The rear end of a servo motor must hold a bearing, a brake, an encoder and two cable sockets. Distances run rearward from the motor frame's end face.

- Frame: 48 mm bore; M3 threads at (±23.5, ±14.3).
- 608 bearing, 22 × 7 mm, from -3 mm.
- Brake, 1 N m: three M3 screws on a 33 mm circle, seated at -3 mm.
- The shaft's magnet, in an 11 mm holder, ends at 14.5 mm. A 38 mm encoder board faces it at 17 mm, on three M3 screws on a 29 mm circle. Its plug and lead need room to 41 mm, the last 5 mm of it in the cover.
- Two M23 sockets on one side: 25 mm square flanges, M2.5 screws on a 19.8 mm square.
- Wires from the winding reach both sockets, 230 V phases apart from signals. An earth wire needs a screw.
- The rear is closed by a removable cover.
- Room: 70 mm square, except at the sockets.

50 a year.

Bearing, brake and encoder must share one axis, so they share one block of 6061, milled and then black anodised. The spigot and bearing seat are cut together from the front. The motor frame is earthed through this block, and anodising insulates. So the earth screw's thread and the floor round it, the bearing seat, the spigot, the front face and the seats under the frame screws' heads are masked and stay bare.

A 40 mm room from the rear takes the encoder. Its floor lies at 7 mm, which leaves 3 mm of metal behind the bearing. A 17 mm hole through that web passes the magnet's holder, and lets a sleeve push on the bearing's inner ring during assembly.

On one side two bosses stand out to 39 mm from the axis, with the socket centres 32 mm apart in height, so the 25 mm flanges clear each other by 7 mm. One boss lies 7 mm further back.

Two 6 mm wire ways come from the front, 16 mm apart, one for phases and one for signals. Each meets its own side passage. The power passage is a slot, since the thicker wires need room to bend. Both open into the encoder room for the earth wire and encoder lead.

The part in build123d (millimetres):

```python
"""Rear housing."""

import math
from dataclasses import dataclass
from build123d import *

PITCH = {2: 0.4, 2.5: 0.45, 3: 0.5, 4: 0.7, 5: 0.8, 6: 1, 8: 1.25}  # ISO coarse threads
CLEARANCE = {2.5: 2.9, 3: 3.4, 4: 4.5, 5: 5.5}
COUNTERBORE = {2.5: 5, 3: 6, 4: 8, 5: 9}
B608 = (8, 22, 7)
LEAD_IN = 0.5
PILOT_PLAY = 0.05
MOTOR_W = 55
HOUSING_L = 36
RIB_W = 23
SHOULDER = (19.5, 23)
BLEND_R = 4
HOUSING_FLAT = 32
BOSS_OUT, BOSS_IN, BOSS_TOP, BOSS_L, BOSS_R = 39, 22, 29, 26, 2
SOCKET_Y, POWER_Z, FEEDBACK_Z = 16, 13, 20
SOCKET_SCREW = 9.9
FRAME_BORE = 48
FRAME_SPIGOT_L = 3
TIE_SCREW = (14.3, 23.5)
TIE_SUNK = 3.8
BRAKE_PCD = 33
POCKET_D, POCKET_FLOOR, HOUSING_SHOULDER = 40, 7, 17
WIRE_HOLE, WIRE_HOLE_X, PASSAGE, PASSAGE_Y, RECESS = 6, -20.5, 7.5, 8, (17, 7)
PASSAGE_END = 15
POWER_PASSAGE_L = 13.5
BOARD_PCD = 29
EARTH_AT = (-12.2, 7.8)
CAP_SCREW = (7.5, 23.5)
UNDER = (Align.CENTER, Align.CENTER, Align.MAX)
REAR = (0, 0, 1)
FRONT = (0, 0, -1)
NEAR = (-1, 0, 0)


@dataclass(frozen=True)
class Holes:
    """One line of a hole table."""

    face: tuple  # the way that their face looks
    at: list  # centres on that face
    d: float
    depth: float
    kind: str = "drilled"  # drilled, flat, milled, reamed, bored or tapped
    through: bool = False
    head: tuple = (0, 0)  # counterbore: diameter, depth
    sink: float = 0  # countersink's diameter

    @property
    def core(self):
        """Diameter and depth of the hole that is drilled for a tap or reamer."""
        if self.kind == "tapped":
            return round(self.d - PITCH[self.d] + 0.001, 1 if self.d > 3 else 2), self.depth + 2 * PITCH[self.d]
        return round(self.d - 0.2, 1), self.depth + 0.6


def tapped(face, at, m, depth, **more):
    return Holes(face, at, m, depth, "tapped", **more)


def bored(face, at, d, depth, **more):
    return Holes(face, at, d, depth, "bored", sink=d + 2 * LEAD_IN, **more)


def clear(face, at, m, depth, sunk=0, **more):
    """Clearance holes for a screw M m, whose head lies sunk deep in a counterbore."""
    return Holes(face, at, CLEARANCE[m], depth, through=True, **{"head": (COUNTERBORE[m], sunk) if sunk else (0, 0), **more})


def drill(table):
    """Cuts a hole table from the piece that is being built."""
    for holes in table.values():
        with Locations(*[Plane(p, z_dir=holes.face) for p in holes.at]):
            Cylinder(holes.d / 2, holes.depth, align=UNDER, mode=Mode.SUBTRACT)
            if holes.kind in ("tapped", "reamed") and not holes.through:
                Cylinder(holes.core[0] / 2, holes.core[1], align=UNDER, mode=Mode.SUBTRACT)
            if holes.head[1]:
                Cylinder(holes.head[0] / 2, holes.head[1], align=UNDER, mode=Mode.SUBTRACT)
            if holes.sink:
                Cone(holes.d / 2 - 0.1, holes.sink / 2, (holes.sink - holes.d) / 2 + 0.1, align=UNDER, mode=Mode.SUBTRACT)


def two(x, y, z):
    return [(-x, y, z), (x, y, z)]


def four(x, y, z):
    return two(x, y, z) + two(x, -y, z)


def circle(d, count, first, z):
    turns = [math.radians(first + k * 360 / count) for k in range(count)]
    return [(d / 2 * math.cos(a), d / 2 * math.sin(a), z) for a in turns]


def outline(corners, plane=Plane.XY):
    """A face through corners (x, y) or (x, y, radius)."""
    with BuildSketch() as sketch:
        with BuildLine():
            Polyline(*[c[:2] for c in corners], close=True)
        make_face()
        for x, y, radius in (c for c in corners if len(c) > 2):
            fillet(sketch.vertices().sort_by_distance((x, y, 0))[0], radius)
    return plane * sketch.sketch


def mirrored(corners):
    """A whole outline from the corners of its half at +x."""
    return corners + [(-x, *rest) for x, *rest in corners[::-1]]


def quartered(corners):
    """A whole outline from the corners of its first quarter."""
    half = mirrored(corners)
    return half + [(x, -y, *rest) for x, y, *rest in half[::-1]]


HOUSING_OUTLINE = quartered([(MOTOR_W / 2, HOUSING_FLAT / 2), SHOULDER, (RIB_W / 2, SHOULDER[1], BLEND_R), (RIB_W / 2, MOTOR_W / 2)])
BOSS_OUTLINE = [(-BOSS_OUT, 0), (-MOTOR_W / 2, 0, BLEND_R), (-MOTOR_W / 2, -2 * BLEND_R), (-RIB_W, -2 * BLEND_R), (-RIB_W, 0),
                (BLEND_R + 1 - BOSS_IN, 0), (BLEND_R + 1 - BOSS_IN, SHOULDER[1]), (-BOSS_IN, SHOULDER[1], BLEND_R),
                (-BOSS_IN, BOSS_TOP, BOSS_R - 0.5), (-BOSS_OUT, BOSS_TOP)]
BOSS_OUTLINES = [[(x, way * y, *radius) for x, y, *radius in BOSS_OUTLINE] for way in (-1, 1)]  # lower, upper
SOCKETS = [(-BOSS_OUT, -SOCKET_Y, POWER_Z), (-BOSS_OUT, SOCKET_Y, FEEDBACK_Z)]
POWER_PASSAGE = Plane((-BOSS_OUT, -PASSAGE_Y, POWER_Z), x_dir=REAR, z_dir=NEAR)
HOUSING_HOLES = {
    "shaft way": Holes(FRONT, [(0, 0, -FRAME_SPIGOT_L)], HOUSING_SHOULDER, FRAME_SPIGOT_L + POCKET_FLOOR, through=True),
    "bearing seat": bored(FRONT, [(0, 0, -FRAME_SPIGOT_L)], B608[1], B608[2]),
    "encoder room": bored(REAR, [(0, 0, HOUSING_L)], POCKET_D, HOUSING_L - POCKET_FLOOR),
    "brake screws": tapped(FRONT, circle(BRAKE_PCD, 3, 90, -FRAME_SPIGOT_L), 3, 6.5),
    "power wire way": Holes(FRONT, [(WIRE_HOLE_X, -PASSAGE_Y, -FRAME_SPIGOT_L)], WIRE_HOLE, FRAME_SPIGOT_L + POWER_Z, "flat"),
    "signal wire way": Holes(FRONT, [(WIRE_HOLE_X, PASSAGE_Y, -FRAME_SPIGOT_L)], WIRE_HOLE, FRAME_SPIGOT_L + FEEDBACK_Z + 1, "flat"),
    "frame screws": clear(REAR, four(*TIE_SCREW[::-1], HOUSING_L), 3, HOUSING_L, TIE_SUNK),
    "cover screws": tapped(REAR, four(*CAP_SCREW, HOUSING_L), 3, 7),
    "board screws": tapped(REAR, circle(BOARD_PCD, 3, 0, POCKET_FLOOR), 3, 6),
    "earth screw": tapped(REAR, [(*EARTH_AT, POCKET_FLOOR)], 3, 6.5),
    "socket recesses": Holes(NEAR, SOCKETS, RECESS[0], RECESS[1], "flat"),
    "signal passage": Holes(NEAR, [(-BOSS_OUT, PASSAGE_Y, FEEDBACK_Z)], PASSAGE, BOSS_OUT - PASSAGE_END, "flat"),
    "socket screws": tapped(NEAR, [(x, y + u, z + v) for x, y, z in SOCKETS for u, v, _ in four(SOCKET_SCREW, SOCKET_SCREW, 0)], 2.5, 7),
}

with BuildPart() as housing:
    extrude(outline(HOUSING_OUTLINE), HOUSING_L, dir=REAR)
    for corners, (_, _, z) in zip(BOSS_OUTLINES, SOCKETS):
        extrude(outline(corners, Plane.XY.offset(z)), BOSS_L / 2, both=True)
    Cylinder((FRAME_BORE - PILOT_PLAY) / 2, FRAME_SPIGOT_L, align=UNDER)
    chamfer(housing.edges().sort_by(Axis.Z)[0], LEAD_IN)
    drill(HOUSING_HOLES)
    with BuildSketch(POWER_PASSAGE):
        SlotOverall(POWER_PASSAGE_L, PASSAGE)  # room for the phases to bend
    extrude(amount=PASSAGE_END - BOSS_OUT, mode=Mode.SUBTRACT)

result = housing.part
```
